Between a robot arm's last joint and its force sensor sits a short rotating link. Take the joint's output face as z = 0, with z running back into the joint, in mm. The output has a 34 mm pilot, six M3 threads and a 3 mm dowel on a 25 mm circle; the 50 mm gear unit round it must be covered to z = 17, where a felt ring seals against the link. The sensor is 50 across and 18 long, its outer face lies at z = −27, and four M3 screws come through it on a 42 mm circle. Outside, a 12 mm membrane key sits at z = 3, with a lead to the sensor's centre, and a 22 mm wide socket holder fixes with two M3 screws at z = −4, 8 apart. The neighbouring barrel is 57 across. Peak load 30 N m, twisting or bending; 100 a year.

Everything but the two outside fittings is round and coaxial, and the sensor has to run true to the joint, so I turn it from 6061 bar.

It is 57 mm across, to match the barrel, and has a pocket at each end. The joint's side is bored 51, which clears the gear unit and leaves a 3 mm wall for the felt to seal on, 1.8 mm at the socket holder's flat. The sensor's side is bored 17 deep, so the sensor stands 1 mm proud and the tool never touches the rim. Only the inner 5 mm, bored 50.2, centre the sensor. A bore of 50.2 all the way would leave just 0.1 mm round it, less than its screws' play, so its measuring end could lean on the bore and read false. From z = −14 outward the bore is therefore 51, which keeps that end at least 0.4 mm clear even with the sensor hard over to one side. The web between them holds both screw circles. At 30 N m the six inner screws must hold 400 N each by friction, which is near an M3's limit, so the dowel backs them up; the sensor's four carry 357 N each, and have no dowel. So both circles need class 12.9 screws, tightened to 2 N m: that clamps with about 3.3 kN a screw, which at a friction of 0.15 holds 500 N.

A milled flat takes the socket holder, and a shallow round spot the key. The key's lead goes through a 2.5 mm hole drilled at a slant into the sensor's pocket, so that lead doesn't hang outside.

The model, in build123d:

```python
"""Wrist flange."""

from dataclasses import dataclass
from math import ceil, radians, tan
from build123d import *

LEAD_IN = 0.5
GRIP = 0.02
PITCH = {2: 0.4, 2.5: 0.45, 3: 0.5, 4: 0.7, 5: 0.8, 6: 1, 8: 1.25, 10: 1.5}
TAP_DRILL = {2: 1.6, 2.5: 2.05, 3: 2.5, 4: 3.3, 5: 4.2, 6: 5, 8: 6.8, 10: 8.5}
CLEARANCE = {2: 2.4, 2.5: 2.9, 3: 3.4, 4: 4.5, 5: 5.5, 6: 6.6, 8: 9}
BOARD = 1.6
WRIST = 132
J6_FACE = 105
SENSOR_D = 50
SENSOR_LENGTH = 18
SENSOR_SCREWS = 42
SENSOR_SEAT, SENSOR_ROOM = 5, 51  # the depth that centres the sensor, and the wider bore round its measuring end
BUTTON_Z, BUTTON_ANGLE, BUTTON_D, BUTTON_FLAT = 3, 70, 12, 27.7
BUTTON_WAY = 2.5
BUTTON_WAY_Z = -1
BUTTON_WAY_SLANT = 30
TAB_FLAT = 27.3


@dataclass(frozen=True)
class Module:
    """One size of joint. Its z runs back from the output face."""

    size: str
    d: float
    shell_d: float
    mouth: float  # where the casting that holds it begins
    gap: float  # between that casting and the next link
    felt: float  # the ring in that gap, before it is squeezed
    radial_z: float
    radial_m: float
    radial_step: int  # degrees between the screws that hold it in its casting
    ratio: int
    rated: float
    peak: float
    speed: float
    amps: float  # in the motor at the rated torque
    hub_d: float
    race: float
    gear: float
    flex_d: float
    gear_circle: float
    gear_m: float
    gear_count: int
    gear_screw: float
    out_circle: float
    out_m: float
    out_screw: float
    stator_d: float
    stator_bore: float
    stator_length: float
    shaft_d: float
    bearing_d: float
    bearing_width: float
    tube_d: float
    tube_bore: float
    brake_d: float
    brake_length: float
    brake_circle: float
    small_m: float
    spacer_circle: float
    board_d: float
    ring_d: float
    ring_cup_d: float  # the motor ring's steel cup, which turns inside the brake's screw heads
    lead_d: float
    core_d: float  # of one of the bus's two loose power cores
    phase_pitch: float  # of the motor's three cores on the board
    phase_hole: float
    plug_r: float
    contact_d: float  # of a power core's bullet contact; with its sleeve it is 1.6 thicker, and passes the cable tube beside the other leads

    pilot = 1.5
    plug_angle = 23
    wall = 5
    ring_length = 3.5
    ring_wall = 1
    ring_band = 1.5  # the height of the motor ring's magnet
    output_ring_high = 2
    ring_hub = 4  # the motor ring's seat, inside the brake's bore
    seal_width = 3
    counter_plate = 1.5
    radial_start = 45
    bus_rise = 13  # over the board, where the leads turn into the cable tube
    spacer_stud = plate_screw = 6  # the board's spacers hold the bearing plate as well
    shared = ()  # pieces taken over from another size of joint; none here
    plate_circle = property(lambda m: m.spacer_circle)
    plate_d = property(lambda m: m.board_d)
    spline = property(lambda m: m.race)  # where the circular spline begins
    spline_d = property(lambda m: m.d - 0.1)
    seam = property(lambda m: m.mouth)  # the face that the felt ring sticks to
    peak_amps = property(lambda m: ceil(m.amps * m.peak / m.rated))
    gear_seat = property(lambda m: m.gear + 5 - m.gear_screw)
    wave = property(lambda m: m.race + 1.5)  # the wave generator's hub begins here with the shaft seal, and is hollowed behind for the front bearing
    seal_d = property(lambda m: m.shaft_d + 2)
    shaft = property(lambda m: m.wave + m.seal_width + 0.2)
    front_bearing = property(lambda m: m.gear + 1.5 - m.bearing_width)
    wave_end = property(lambda m: m.front_bearing - 1.5)
    boss_d = property(lambda m: m.bearing_d + 3)
    stator = property(lambda m: m.gear + m.small_m + 0.5)
    stator_end = property(lambda m: m.stator + m.stator_length)
    rear_bearing = property(lambda m: m.stator_end)
    plate_end = property(lambda m: m.rear_bearing + m.bearing_width + 1)
    case_end = property(lambda m: m.plate_end - m.small_m)
    dowel_stand = property(lambda m: m.out_m + 1)  # out of the next link, into the output ring
    key_z = property(lambda m: max(m.mouth, m.gear) + 3)
    disc = property(lambda m: m.plate_end + m.counter_plate + 0.1)
    ring = property(lambda m: m.plate_end + m.brake_length + 0.5)
    motor_ring_bore = property(lambda m: m.shaft_d - 1.5)
    output_ring_bore = property(lambda m: m.tube_d - 1)
    output_ring_d = property(lambda m: m.output_ring_bore + 8)
    motor_sensor_r = property(lambda m: m.ring_d / 2 + 1.5)
    output_sensor_r = property(lambda m: m.output_ring_d / 2 - 0.4)
    tube_shoulder = property(lambda m: m.ring + 0.5)
    board = property(lambda m: m.ring + m.ring_length + 2)
    tube_end = property(lambda m: m.board + BOARD + 1)
    flats = property(lambda m: m.shaft_d - 1.4)
    journal = property(lambda m: m.shaft_d + 0.01)  # k5
    bearing_seat = property(lambda m: m.bearing_d + 0.02)  # H7, with retaining compound
    rotor_bore = property(lambda m: m.shaft_d + 2.5)
    lead_r = property(lambda m: (m.brake_d + m.lead_d) / 2 + 0.2)
    brake_lead_r = property(lambda m: m.brake_d / 2)
    cup_d = property(lambda m: m.d + 1)
    cup = property(lambda m: m.seam - m.gap)
    way_d = property(lambda m: m.tube_bore + 8)  # the cable's way through the next link
    bay_d = property(lambda m: m.d - 1.2)  # bored with the seat, round bearing plate and board
    bay_end = property(lambda m: m.board + 3)
    room_d = property(lambda m: m.d - 2)  # as cast, behind the board
    radial_angles = property(lambda m: [side + angle for side in (0, 180) for angle in range(m.radial_start, 181 - m.radial_start, m.radial_step)])  # two fans, clear of the neighbouring barrel


SMALL = Module(size="S", d=50, shell_d=57, mouth=21, gap=4, felt=5, radial_z=29, radial_m=3, radial_step=45, ratio=100, rated=12, peak=30, speed=225, amps=2.8,
               hub_d=34, race=9, gear=22, flex_d=37, gear_circle=44, gear_m=2.5, gear_count=8, gear_screw=20, out_circle=25, out_m=3, out_screw=10,
               stator_d=38, stator_bore=24, stator_length=18, shaft_d=15, bearing_d=21, bearing_width=4, tube_d=10, tube_bore=7,
               brake_d=32, brake_length=8, brake_circle=28, small_m=2, spacer_circle=42, board_d=47.4, ring_d=28, ring_cup_d=23, lead_d=2.2, core_d=1.6, phase_pitch=4.8, phase_hole=1.6, plug_r=17, contact_d=2)


def circle_of(diameter, count, z=0, start=0, out=1):
    return [Rot(0, 0, start + 360 * k / count) * Pos(diameter / 2, 0, z) * Rot(0 if out > 0 else 180, 0, 0) for k in range(count)]


def around(diameter, z, angles):
    return [Rot(0, 0, angle) * Pos(diameter / 2, 0, z) * Rot(0, 90, 0) for angle in angles]


def on(place, places):
    return [place * p for p in places]


TAB_SCREWS = [Pos(TAB_FLAT, y, -4) * Rot(0, 90, 0) for y in (-4, 4)]
BUTTON_AT, = around(2 * BUTTON_FLAT, BUTTON_Z, (BUTTON_ANGLE,))
BUTTON_WAY_AT = around(2 * BUTTON_FLAT, BUTTON_WAY_Z, (BUTTON_ANGLE,))[0] * Rot(0, -BUTTON_WAY_SLANT, 0)


def half_section(points):
    """A half section in (radius, z); a third number chamfers that corner."""
    outline = []
    for before, point, after in zip([points[-1], *points], points, [*points[1:], points[0]]):
        here = Vector(point[:2])
        outline += [here + (Vector(other[:2]) - here).normalized() * point[2] for other in (before, after)] if len(point) > 2 else [here]
    with BuildSketch(Plane.XZ) as section:
        Polygon(*outline, align=None)
    return section.sketch


def turned(*points):
    revolve(half_section(points), Axis.Z)


def bored(places, *points):
    """Takes a round shape, given from one end of its axis to the other, out of the piece at each place."""
    with BuildPart() as tool:
        turned((0, points[0][1]), *points, *([(0, points[-1][1])] if points[-1][0] else []))
    with Locations(*places):
        add(tool.part, mode=Mode.SUBTRACT)


def drill_point(d, depth):
    return (d / 2, -depth), (0, -depth - d / 2 / tan(radians(59)))


def holes(places, d, depth, above=0):
    bored(places, (d / 2, above), (d / 2, -depth))


def tapped(places, m, depth):
    """Blind threads, drilled two pitches deeper."""
    bored(places, (m / 2, 0), (m / 2, -depth), (TAP_DRILL[m] / 2, -depth), *drill_point(TAP_DRILL[m], depth + 2 * PITCH[m]))


def block(x, y, z, mode=Mode.ADD):
    """A box between two values on each axis."""
    with Locations((min(x), min(y), min(z))):
        Box(abs(x[1] - x[0]), abs(y[1] - y[0]), abs(z[1] - z[0]), align=Align.MIN, mode=mode)


def output_screws(m, z):
    return circle_of(m.out_circle, 6, z, 30, -1)


def output_dowel(m, z):
    return circle_of(m.out_circle, 1, z, 180, -1)


def gear_cup(m, places, mouth=True):
    """What a link has round a module's output: a cup over the gear, a pilot, six screws, a dowel and a centre hole for a cable, which stays empty in this link."""
    cup, hub = m.cup_d / 2, m.hub_d / 2
    rim = [(cup + LEAD_IN, m.cup + 6), (cup + LEAD_IN, m.cup), (cup, m.cup - LEAD_IN), (cup, m.pilot)] if mouth else []
    bored(places, *rim, (hub + 0.3, m.pilot), (hub, m.pilot - 0.3), (hub, 0), (m.way_d / 2, 0), (m.way_d / 2, -m.wall - 1))
    for place in places:
        holes(on(place, output_screws(m, -m.wall)), CLEARANCE[m.out_m], m.wall + 0.1, 0.1)
        holes(on(place, output_dowel(m, -m.wall)), m.out_m - GRIP, m.wall + 0.1, 0.1)


def sensor_screws(z):
    return circle_of(SENSOR_SCREWS, 4, z, 22.5, -1)


m, r, end = SMALL, SMALL.shell_d / 2, J6_FACE - WRIST
ledge = end + SENSOR_LENGTH
with BuildPart() as part:
    turned((0, m.cup), (r, m.cup, 0.4), (r, end + 1, 0.8), (SENSOR_ROOM / 2, end + 1, LEAD_IN), (SENSOR_ROOM / 2, ledge - SENSOR_SEAT),
           (SENSOR_D / 2 + 0.1, ledge - SENSOR_SEAT, 0.3), (SENSOR_D / 2 + 0.1, ledge), (17, ledge), (17, -m.wall), (0, -m.wall))
    gear_cup(m, [Pos()])
    holes(sensor_screws(ledge), 3, m.pilot - ledge)
    holes([BUTTON_AT], BUTTON_D + 0.5, 0, 2)
    holes([BUTTON_WAY_AT], BUTTON_WAY, 14, 2)
    block((TAB_FLAT, r), (-r, r), (end, m.cup), Mode.SUBTRACT)
    tapped(TAB_SCREWS, 3, 5.5)

result = part.part
```
